- Three of these fix a thin plastic limb socket inside a prosthetic hand; 600 a year.
- Zero is the socket's inner face, which touches the skin. Distances run outward.
- Socket: wall to 2.5 mm, with a 6.2 mm hole and an 8.2 mm spot-face 0.7 mm deep on the skin side.
- Hand: a boss bears on the socket's outer face. A slot in it, 7 mm wide and open toward the wrist, reaches to 4.5 mm; the socket slides in with its nuts already fitted.
- Screw: M3, from outside; its tip stops at 1 mm.
- Load: 60 N across the axis, a third of a fall on the fist.
- It must not turn or drop out when the screw is removed. Nothing may stand out toward the skin, which is damp with sweat.

A 2.5 mm plastic wall is too thin to hold an M3 thread that is undone at refits, so the thread goes into a flanged steel barrel.

The barrel measures 6.26 mm over its knurl and is pressed warm into the 6.2 mm hole, which keeps it from turning. The 60 N load then bears on 1.8 mm of wall with about 5 MPa. An 8 mm flange on the skin side takes the screw's pull. At 0.6 mm thick it lies 0.1 mm under the surface, and its edge is bevelled by 0.2 mm.

The length of 3.9 mm follows from the screw. Its tip stays 1 mm away from the skin, so the barrel has to reach 4 mm to give 3 mm of thread. That leaves 1.5 mm standing out of the socket, which slides into the slot with 0.5 mm to spare. The nut is turned from 316L stainless bar. 303 is easier to thread, but it is wrong against damp skin: the sulphur that eases cutting lets sweat draw nickel out of the steel, which can bring on a rash. 316L threads more slowly but gives off far less nickel. It also seizes more readily on a stainless screw, so the screws are turned in by hand, not with a power driver.

The model, in CadQuery:

```python
"""Socket nut, of 316L stainless, as it lies against damp skin.

Z runs outward from the flange's skin-side face, which lies 0.1 mm outward of the socket's inner face.

The knurl is drawn as a plain cylinder of its full diameter.
"""

import cadquery as cq

LEAD_IN = 0.3
NUT_D = 6.26
NUT_L = 3.9
NUT_FLANGE_D = 8
NUT_FLANGE_T = 0.6
SOCKET_THREAD = 3
NUT_BEVEL = 0.2

result = (
    cq.Workplane("XY")
    .circle(NUT_FLANGE_D / 2)
    .extrude(NUT_FLANGE_T)
    .faces("<Z")
    .chamfer(NUT_BEVEL)
    .union(
        cq.Workplane("XY")
        .circle(NUT_D / 2)
        .extrude(NUT_L)
        .faces(">Z")
        .chamfer(LEAD_IN)
    )
    .cut(cq.Workplane("XY").circle(SOCKET_THREAD / 2).extrude(NUT_L))
)
```
